- Holds a 2 mm steel working disc on its shaft, so that a fitter can free the disc without tools.
- Datum: the disc's upper face. The shaft's M8 thread stands from 2 to 10 mm above it.
- Under the disc is a hub flange 48 mm across. A dowel there carries the drive torque and ends below the disc's face.
- Tightened by hand to about 3 N m.
- Moving jaws leave a clear circle of 60 mm radius round the shaft.
- Yarn and lint drift about; nothing should snag them.
- Two discs on each machine: 400 nuts a year.

A bare hand needs a large grip, and there is room for one: 82 mm across and 15 mm high. Six shallow scallops, 3 mm deep, give the fingers hold. The top edge is rounded to 6 mm and the top is closed, so no thread end is left to catch yarn.

Acetal is smooth, light and kind to the disc. At 400 a year it can be turned from bar and the scallops milled, with no mould to pay for. Its own thread would wear with repeated changes, so an M8 brass insert goes in from below, 10 mm long, in an 8.95 mm hole. The hole runs 1 mm deeper than the shaft reaches, so the nut seats on the disc before the shaft bottoms.

Most of the 3 N m goes into rubbing on the disc, over the hub flange, at a mean radius of about 17 mm; the thread itself takes only about 0.0008 N m for each newton of pull. With a friction of 0.2 under the nut, the thread pulls with about 3/(0.0008 + 0.2 × 0.017) = 700 N. Spread over the hub flange that is 0.4 MPa, which acetal bears without creeping much.

The model, in CadQuery:

```python
"""Hand nut."""

import cadquery as cq

HAND_NUT_D = 82
HAND_NUT_H = 15
HAND_NUT_LOBES = 6
SCALLOP_D = 44
SCALLOP_R = 60
INSERT_HOLE = 8.95
INSERT_L = 10

scallops = (
    cq.Workplane("XY")
    .polarArray(SCALLOP_R, 0, 360, HAND_NUT_LOBES)
    .circle(SCALLOP_D / 2)
    .extrude(HAND_NUT_H)
)

nut = (
    cq.Workplane("XY")
    .circle(HAND_NUT_D / 2)
    .extrude(HAND_NUT_H)
    .faces(">Z").edges().fillet(6)
    .faces("<Z").edges().chamfer(0.5)
    .faces("<Z").workplane(origin=(0, 0, 0))
    .hole(INSERT_HOLE, INSERT_L + 1)
    .cut(scallops)
)

result = nut
```
